Please design the tray that carries a drone's two flight computers on soft dampers, so that rotor shake doesn't reach their motion sensors. Take the middle of the tray as datum.

- Below: four silicone dampers at (±19, ±19) mm. Each buttons into a 6 mm hole in 1.5 mm sheet.
- Above: two boards, 60 mm square, stacked on 8 mm spacers. Four M3 screws at (±26, ±26) mm come down through both. Nobody can reach under the tray to hold a nut.
- Around: battery wells stand 39 mm from the middle on all four sides.

The whole sprung stack should weigh about 56 g. The dampers give 0.35 N/mm each, and the shake comes at 44 and 88 Hz. The tray sits indoors, in a sealed body. We need 200 a year.

A flat plate does this job, so I cut it by laser from 1.5 mm 5052 sheet, the thickness that the dampers' necks take. There are no bends and no tool to pay for.

The plate is 64 mm square, 2 mm proud of the boards on each side, and stays 7 mm clear of the battery wells. Its corners have a 6 mm radius about the screw holes, which leaves 3.9 mm of metal round each.

The screw holes are 4.2 mm, to take M3 clinch nuts pressed in from below. The screws can then be driven from above with nothing held underneath. The damper holes are 6 mm.

A 40 mm hole in the middle takes out 5 g and still leaves 3.9 mm beside each damper. With the stack at 56 g on 4 x 0.35 N/mm, it rings at 25 Hz. That is too near the 44 Hz of the shafts to keep their shake out: about half of it still reaches the boards, 1/((44/25)² - 1), and about a tenth of the 88 Hz. The tray can stay as it is, but dampers of 0.21 N/mm each would bring the half down to a quarter.

The model, in CadQuery:

```python
"""Flight tray."""

import cadquery as cq

DAMPER_AT = 19
FLOOR_EYE_D = 40
SHEET_T = 1.5
FLIGHT_SIZE = 60
FLIGHT_SCREW_AT = 26
DAMPER_NECK = 6


def corners(x, y):
    return [(x, y), (-x, y), (-x, -y), (x, -y)]


DAMPERS = corners(DAMPER_AT, DAMPER_AT)
FLIGHT_SCREWS = corners(FLIGHT_SCREW_AT, FLIGHT_SCREW_AT)

tray = (
    cq.Workplane("XY")
    .box(FLIGHT_SIZE + 4, FLIGHT_SIZE + 4, SHEET_T, centered=(True, True, False))
    .edges("|Z")
    .fillet(6)
    .faces(">Z")
    .workplane(origin=(0, 0, SHEET_T))
    .pushPoints(DAMPERS)
    .hole(DAMPER_NECK)
    .pushPoints(FLIGHT_SCREWS)
    .hole(4.2)
    .pushPoints([(0, 0)])
    .hole(FLOOR_EYE_D)
)

result = tray
```
